This part closes the underside of a toy dinosaur's skull, shows the upper teeth and joins the head to the neck; we need 100,000 a year. The datum is the lip's plane, with y rearward and z up. The skull's inside is about 72 × 109 mm there. Its three 5.4 mm screw bosses end at z 5.4, at x ±20, y 21 and x 0, y -42, for 2.6 mm screws from below. Two neck posts run crosswise at y 16.5, z -6 and y 32, z -5; the left ones are 5.4 mm thick, the right ones 8.4 mm, and they meet about 9 mm left of the centre. A sprung jaw shuts against the teeth, and its fork, 1.5 mm wide, passes the centre near y 6. A child may pull the snout up or down with 67 N, at y -52.

The pull decides this part: about the neck posts it makes 67 N × 76 mm = 5.1 N m, far too much for a flat plate. I mould it in ABS as a 1.4 mm plate with two tall ribs above it, 1.4 mm thick at the crest and 14 mm high, running from the front screw to the rear.

Just ahead of the posts the moment is 67 × 62 = 4.2 N m. The two ribs, 1.6 mm thick at the foot, have a section modulus of about 97 mm³, so alone they would see about 43 MPa. ABS yields at about that, so they can't do it alone. The plate is one piece with them: with 40 mm of its width counted, the section modulus at the crests is about 180 mm³ and the stress 4150 / 180 = 23 MPa, about half of yield. The skull helps a little. But an upward pull squeezes the thin crests, which could buckle sideways first, so a pull test has to confirm it.

Below the plate, two fins 2.4 mm thick carry the load to the posts. Each surrounds both of its holes with about 3 mm of material, so neither can tear open at an edge. Slides from the sides form those holes. Two cross walls brace the fins, and the front one has a notch for the jaw's fork. Eight blunt teeth are moulded on.

CAD program (CadQuery, mm):

```python
"""Palate."""

import math
import cadquery as cq

SIDES = (1, -1)  # left, right
WALL, HEAD_WALL, DRAFT = 1.8, 1.4, 0.7  # the head is thinner, since it overhangs the toes
CLEAR_D = 2.9
BOSS_D = 5.4
TUNNEL_D = 8.4
LEAD_IN = 0.5  # chamfers of spigots, pegs and slots
SKULL = ((-2, 38.5, -72.5, 43, -1, 2, 2.2), (3, 37.5, -70, 42.5, -1, 2, 2.1), (8.5, 37, -68, 42, -1, 2, 2),
         (11, 36.5, -57, 41.5, -3.5, 2.1, 2), (16.5, 35, -52, 40.5, -5, 2.4, 1.9), (24, 32, -43.5, 38, -7, 2.5, 1.9),
         (32.5, 24.5, -30, 30, -8, 2.4, 2), (38, 12, -18, 12, -5, 2.1, 2), (38, 1.5, -5.5, -2.5, -4, 2, 2))
PALATE_Z = 3.6
PALATE_SCREWS = ((20, 21), (-20, 21), (0, -42))
UPPER_TEETH, UPPER_TOOTH = ((12, -54), (22.5, -41.5), (28.5, -25), (31, -11)), (4, 6.2)
NECK_SCREWS, BULKHEAD_Y = ((16.5, -6), (32, -5)), (6.5, 25)
FIN_X, FIN_T, FIN_RIM = 9, 2.4, 3  # the palate's two fins, and what they keep round their holes
SPINE_ENDS, SPINE_T, SPINE_HIGH = ((4.6, -47), (11.4, 34)), 1.4, 14  # a rib on the palate runs from the snout's screw to each fin


def blend(rows, u):
    """The row at u on the smooth curve (a cubic B-spline) that the rows steer."""
    ends = [[2 * a - b for a, b in zip(*pair)] for pair in (rows[:2], rows[:-3:-1])]
    rows, k = [ends[0], *rows, ends[1]], min(max(int(u), 0), len(rows) - 2)
    t = u - k
    shares = ((1 - t) ** 3, 3 * t ** 3 - 6 * t * t + 4, -3 * t ** 3 + 3 * t * t + 3 * t + 1, t ** 3)
    return [sum(s * v for s, v in zip(shares, column)) / 6 for column in zip(*rows[k:k + 4])]


def spot(row, angle):
    """The point of a row's outline at that angle."""
    z, x, y0, y1, ym, before, behind = row
    c, s = math.cos(angle), math.sin(angle)
    n = before if s < 0 else behind
    r = (abs(c) ** n + abs(s) ** n) ** (-1 / n)
    return x * c * r, ym + (ym - y0 if s < 0 else y1 - ym) * s * r, z


def spread(marks, steps, count):
    """count + 1 values from the first mark to the last, at even shares of the steps between the marks."""
    run = [0]
    for step in steps:
        run.append(run[-1] + step)
    values, i = [], 0
    for k in range(count + 1):
        s = run[-1] * k / count
        while i < len(steps) - 1 and run[i + 1] <= s:
            i += 1
        values.append(marks[i] + (marks[i + 1] - marks[i]) * (s - run[i]) / steps[i])
    return values


def net(rows, start):
    """Rings of (point, outward normal) over a skin, closer together where it bends."""
    marks = [k / 10 for k in range(10 * len(rows) - 9)]
    lines = [[cq.Vector(spot(blend(rows, u), q * math.pi / 2)) for u in marks] for q in range(4)]
    moves = [[b - a for a, b in zip(line, line[1:])] for line in lines]
    steps = [sum(m[k].Length + 0.15 * math.degrees(m[k].getAngle(m[max(k - 1, 0)])) for m in moves) for k in range(len(marks) - 1)]
    turns, rings = [math.radians(start + k) for k in range(361)], []
    for u in spread(marks, steps, 3 * len(rows)):
        row, below, above = (blend(rows, u + d) for d in (0, -0.01, 0.01))
        fine = [spot(row, a) for a in turns]
        angles = spread(turns, [math.dist(a, b) ** 0.5 for a, b in zip(fine, fine[1:])], 36)[:-1]
        along = [cq.Vector(spot(row, a + 0.01)) - cq.Vector(spot(row, a - 0.01)) for a in angles]
        upward = [cq.Vector(spot(above, a)) - cq.Vector(spot(below, a)) for a in angles]
        rings.append([(cq.Vector(spot(row, a)), p.cross(q).normalized()) for a, p, q in zip(angles, along, upward)])
    return rings


def skin(rows, out=0.0, start=90):
    """The solid lofted through rows, or one that stands out from it (in, if negative) all round.

    start is the angle at which each ring closes."""
    rings = [[p + n * out for p, n in ring] for ring in net(rows, start)]
    for k in (0, -1):
        level = sum(p.z for p in rings[k]) / len(rings[k])
        rings[k] = [cq.Vector(p.x, p.y, level) for p in rings[k]]
    return cq.Solid.makeLoft([
        cq.Wire.assembleEdges([cq.Edge.makeSpline(ring, periodic=True, parameters=list(range(len(ring) + 1)))])
        for ring in rings
    ])


def rect(u0, u1, v0, v1):
    return [(u0, v0), (u1, v0), (u1, v1), (u0, v1)]


def across(corners):
    """A straight prism through both fins with corners (y, z)."""
    return cq.Workplane("YZ").polyline(corners).close().extrude(20, both=True)


def upright(z0, z1, corners, draft=DRAFT):
    """A prism from z0 to z1 with corners (x, y), that widens on its way by the draft."""
    return (
        cq.Workplane("XY", origin=(0, 0, z1))
        .polyline(corners).close()
        .offset2D(abs(z1 - z0) * math.tan(math.radians(draft)), "intersection")
        .extrude(z0 - z1, taper=draft)
    )


def tooth(size):
    """A blunt cone with a round tip, that points down from the origin."""
    (d, high), tip = size, 0.8
    profile = (
        cq.Sketch()
        .polygon([(0, 0.5), (d / 2, 0.5), (d / 2, 0), (tip + 0.1, -high), (0, -high), (0, 0.5)])
        .vertices(cq.selectors.NearestToPointSelector((tip + 0.1, -high, 0)))
        .fillet(tip)
    )
    return cq.Workplane("XZ").placeSketch(profile).revolve(360, (0, 0, 0), (0, 1, 0))


FIN_HOLES = {1: BOSS_D + 0.25, -1: TUNNEL_D + 0.7}


def fin_holes(side):
    d = FIN_HOLES[side]
    holes = cq.Workplane("YZ").pushPoints(NECK_SCREWS).circle(d / 2).extrude(side * 20)
    for at in NECK_SCREWS:
        mouth = cq.Vector(side * (FIN_X + FIN_T + 0.2), *at)
        holes = holes.union(cq.Workplane(obj=cq.Solid.makeCone(
            d / 2 + LEAD_IN, d / 2 - 0.2, LEAD_IN + 0.2, mouth, cq.Vector(-side, 0, 0))))
    return holes


inside = skin(SKULL, -HEAD_WALL - 0.2)
palate = (
    cq.Workplane("XY", origin=(-50, -80, PALATE_Z))
    .box(100, 130, HEAD_WALL, centered=False)
    .intersect(cq.Workplane(obj=inside))
)
palate = palate.union(
    cq.Workplane("XY", origin=(0, 0, PALATE_Z)).pushPoints(PALATE_SCREWS).circle((BOSS_D + 1) / 2).extrude(WALL)
)
upper_tooth = tooth(UPPER_TOOTH)
for x, y in UPPER_TEETH:
    for side in SIDES:
        palate = palate.union(upper_tooth.translate((side * x, y, PALATE_Z)))
palate = palate.union(upright(-1.8, PALATE_Z, rect(-2.2, 2.2, -58.5, -56.9), 2))

for side, d in FIN_HOLES.items():  # the fins, closed all round both holes
    (front, low), (rear, high), r, x = *NECK_SCREWS, d / 2 + FIN_RIM, side * (FIN_X + FIN_T / 2 + 0.05)
    edge = (
        cq.Sketch()
        .polygon([(front - r, low - r), (rear + r, high - r), (rear + r - 0.5, PALATE_Z), (front - r - 0.3, PALATE_Z), (front - r, low - r)])
        .vertices(cq.selectors.BoxSelector((0, -30, -1), (60, 0, 1)))
        .fillet(r - 0.5)
    )
    fin = (
        upright(low - r, PALATE_Z, rect(x - FIN_T / 2 + 0.07, x + FIN_T / 2 - 0.07, 0, 45), 0.5)
        .intersect(cq.Workplane("YZ").placeSketch(edge).extrude(20, both=True))
        .cut(fin_holes(side))
    )
    palate = palate.union(fin)
    palate = palate.union(upright(-1.8, PALATE_Z, rect(x - 0.6, x + 0.6, BULKHEAD_Y[0], front - r + 1)))

    ((x0, y0), (x1, y1)), t, top = SPINE_ENDS, SPINE_T / 2, PALATE_Z + HEAD_WALL + SPINE_HIGH
    spine = upright(
        top, PALATE_Z + 0.5,
        [(side * x0 - t, y0), (side * x0 + t, y0), (side * x1 + t, y1), (side * x1 - t, y1)], 0.5,
    ).intersect(across([
        (y0 - 1, PALATE_Z), (y1 + 1, PALATE_Z), (y1 + 1, PALATE_Z + 4),
        (front + 2, top), (-5, top), (y0 - 1, PALATE_Z + 5),
    ]))
    palate = palate.union(spine)

for y in BULKHEAD_Y:  # cross walls that brace the fins; their ends lie just inside the neck's side walls, which carry on the skull's below the lip
    ray = cq.Edge.makeLine(cq.Vector(0, y + 1, PALATE_Z), cq.Vector(50, y + 1, PALATE_Z))
    half = sum(e.Length() for e in ray.intersect(inside).Edges()) - 0.15
    palate = palate.union(upright(-2, PALATE_Z, rect(-half, half, y - 0.7, y + 0.7)))

palate = palate.cut(upright(0, -3, rect(-1.3, 1.3, BULKHEAD_Y[0] - 2, BULKHEAD_Y[0] + 2)))  # passes the jaw's fork
palate = palate.union(upright(0.1, PALATE_Z, rect(-27, 27, -6, -4.7)))  # closes the throat
palate = palate.cut(
    cq.Workplane("XY", origin=(0, 0, PALATE_Z)).pushPoints(PALATE_SCREWS).circle(CLEAR_D / 2).extrude(WALL)
)

result = palate
```
